A drag chain feeds the carriage of a tube cutting machine. On the second half of the stroke its upper run passes beyond the fixed end, where nothing carries it. This part does.

Lengths count from the chain's fixed end, heights from the top of the front bed beam.

- Chain: 145 mm wide, 50 mm high, 2.1 kg/m without its lines. Its moving end has a bracket 152 mm wide.
- The undersides of bracket and taut chain run 36 mm below the beam's top.
- The beam's flat inner face stands 85 mm from the chain's centre line.
- The bracket travels to 3,310 mm and must never touch the support.
- The sagging run arrives from the fixed end at up to 1.33 m/s and must not catch.
- Metal dust, two shifts a day.
- Yearly need: 200.

The chain may rest on its support, but the bracket may not. The floor therefore lies 12 mm below the bracket's path: the run sags that far and then glides.

It is a trough of 2 mm S235 sheet, laser-cut and bent, 3,200 mm long. Its far end lies about 45 mm past the bracket's last position.

- **Width:** 170 mm outside puts one flange flat against the beam, where it is welded, so no brackets are needed. Inside, 166 mm leaves the bracket 7 mm a side.
- **Flanges:** 30 mm high, they keep the chain from wandering off the floor and stiffen the long sheet.
- **Entry:** a square edge would catch the links. A tongue of the floor, 150 mm wide and 100 mm long, slopes down at 15 degrees. It picks up a run that hangs as much as 38 mm below its taut line.

The trough is painted with the bed.

The model, in OpenSCAD:

```openscad
// Chain glide. x = 0 is where the flanges start, 156 mm past the chain's fixed end;
// y = 0 is the chain's centre line; z = 0 is the floor's underside, 50 mm below the beam's top.

$fn = 96;

SHEET = 2;
LONG_BEND = 6;
GLIDE_X = [3950, 7150];  // from the machine's loading end; the chain's fixed end is at 3794
GLIDE_W = 170;
GLIDE_H = 30;
GLIDE_RAMP = [100, 15];  // length, angle
eps = 0.01;

// A trough with round lower corners, inset from the outside of the glide.
module trough(inset, top) {
    half = GLIDE_W / 2 - inset;
    bend = LONG_BEND + SHEET;
    hull() {
        for (side = [-1, 1])
            translate([side * (GLIDE_W / 2 - bend), bend])
                circle(r = bend - inset);
        translate([-half, bend])
            square([2 * half, top - bend]);
    }
}

module channel() {
    rotate([90, 0, 90])
        linear_extrude(height = GLIDE_X[1] - GLIDE_X[0])
            difference() {
                trough(0, GLIDE_H);
                trough(SHEET, GLIDE_H + 1);
            }
}

function arc(centre, r, angles) =
    [for (a = angles) centre + r * [cos(a), sin(a)]];

module ramp() {
    length = GLIDE_RAMP[0];
    angle = GLIDE_RAMP[1];
    steps = 6;
    tip = [-10 - length * cos(angle), -length * sin(angle)];
    centre = [-10 + SHEET * tan(angle / 2), -SHEET];
    rising = [for (i = [0 : steps]) 90 + angle * i / steps];
    falling = [for (i = [steps : -1 : 0]) 90 + angle * i / steps];

    rotate([90, 0, 0])
        linear_extrude(height = GLIDE_W - 20, center = true)
            polygon(concat(
                [tip],
                arc(centre, SHEET, falling),
                [[eps, 0], [eps, SHEET]],
                arc(centre, 2 * SHEET, rising),
                [tip + SHEET * [-sin(angle), cos(angle)]]
            ));
}

union() {
    channel();
    ramp();
}
```
